Fixed cameras follow a robot by reflective balls. This plate holds five of them on an arm at the robot's side.
- Arm: 15 x 15 mm profile, 146 mm long, with a slot along its top that takes M3 nuts. Datum: the inner end of the arm's centreline.
- A recess in the arm's top, 57 mm from the datum, leaves room for one M4 button head. Other ball screws must miss the arm.
- Balls: 19 mm diameter, 4 g, on 9 mm stems with M4 threads from below.
- The pattern must be uneven, so that the cameras can tell this robot from others.
- A black felt covers the upper face.
- Someone wiping a ball may press with 20 N; the plate mustn't stay bent.
- Water splashes. Six a year.

The cameras need the balls spread out and fixed firmly in an irregular pattern. One laser-cut aluminium sheet, 140 x 146 mm, puts all the holes in place in a single cut, and a changed pattern costs only a new drawing.

From the datum, as across and along the arm, the balls stand at (-51, 126), (55, 126), (0, 57), (55, 17) and (-55, 13) mm. The middle one uses the arm's recess; the others are far enough out for their screw heads to miss the arm.

At 2 mm thick, a 20 N press on an outer ball acts 47.5 mm from the arm's edge. With half the plate's length working, it bends about 0.2 mm at some 20 MPa and springs back. Two 3.4 mm holes, 8 mm from the arm's ends, fix the plate over 130 mm of the arm's length.

The part in build123d (millimetres):

```python
"""Left marker plate.

x runs across the arm and y along it, both from the robot's middle: seen from above, the arm's datum lies at (-147, 100). The underside, which rests on the arm, is z = 0.
"""

from build123d import *

CLEAR = {3: 3.4, 4: 4.5, 5: 5.5, 6: 6.6}
ARM_FROM = 100
ARM_L = 146
MARKER_X = -147
MARKER_L = 140
MARKER_T = 2
ARM_MID = ARM_FROM + ARM_L / 2
ARM_FIX = ARM_L / 2 - 8
SMALL_BALLS = [(-198, 226), (-92, 226), (-147, 157), (-92, 117), (-202, 113)]  # uneven, so that the cameras can tell the robots apart
side = 1
balls = SMALL_BALLS
thickness = MARKER_T
holes = (CLEAR[4], CLEAR[3], CLEAR[3])

middle = side * ARM_MID
with BuildPart() as sheet:
    with BuildSketch():
        with Locations((MARKER_X, middle)):
            RectangleRounded(MARKER_L, ARM_L, 1)
        for points, d in zip((balls, [(MARKER_X, middle - ARM_FIX)], [(MARKER_X, middle + ARM_FIX)]), holes):
            with Locations(*points):
                Circle(d / 2, mode=Mode.SUBTRACT)
    extrude(amount=thickness)

result = sheet.part
```
